The idler pulley of a belt axis turns on a standing axle, which is also the part that moves to set the belt's tension.

From the middle of the axle outward, on each side:
- a double-row bearing, bore 30 mm, from 2.5 to 26.3 mm, whose inner ring stands still and must slide on by hand;
- a spacer ring to 28.8 mm;
- a fork cheek from 29 to 42 mm, with a horizontal slot 20.2 mm high in which the axle slides but must not turn;
- an M10 screw at 34.5 mm, running along the slot, that pulls the axle.

The beam's pocket is 84.4 mm wide. The belt loads the axle with up to 12.3 kN along the slots, through the bearings. We build 150 a year.

Bending comes first. Each bearing brings 6,150 N at 14.4 mm from the middle, and the screw holds at 34.5 mm: 6,150 × 20.1 = 124 N m, or 47 MPa in a 30 mm solid bar. C45 carries that without hardening.

The axle is turned and then ground to 29.986 mm, so the standing inner rings slide on with little play. It is 83 mm long, just inside the pocket, and blackened.

Beyond 28.8 mm each end is milled to two flats 20 mm apart. They run in the slots with 0.2 mm of play and stop the axle turning. The round part between them cannot enter the slots, so it also centres the axle to 0.2 mm each way. An M10 thread goes right across each flattened end, which gives the tension screw up to 30 mm of engagement and needs no nut.

The model, in OpenSCAD:

```openscad
// Idler axle.

$fn = 96;

LEAD_IN = 0.5;
IDLER_BEARING = [30, 62, 23.8];  // 3206, two rows
AXLE_D = IDLER_BEARING[0] - 0.014;  // g6: the inner rings stand still, and slide on
AXLE_L = 83;
AXLE_FLATS = 20;
AXLE_SHOULDER = 28.8;
TENSION_D = 10;
TENSION_Y = 34.5;
eps = 0.01;

module chamfered_rod(d, l, c) {
    hull() {
        cylinder(d = d, h = l - 2 * c, center = true);
        cylinder(d = d - 2 * c, h = l, center = true);
    }
}

module axle() {
    difference() {
        chamfered_rod(AXLE_D, AXLE_L, LEAD_IN);

        // flats at both ends
        for (y = [-1, 1] * AXLE_FLATS, z = [-1, 1] * (AXLE_SHOULDER + AXLE_FLATS / 2))
            translate([0, y, z])
                cube([2 * AXLE_FLATS, AXLE_FLATS, AXLE_FLATS], center = true);

        // tension screw holes, across the flats' ends
        for (z = [-1, 1] * TENSION_Y)
            translate([0, 0, z])
                rotate([0, 90, 0])
                    cylinder(d = TENSION_D, h = AXLE_D + 2 * eps, center = true);
    }
}

axle();
```
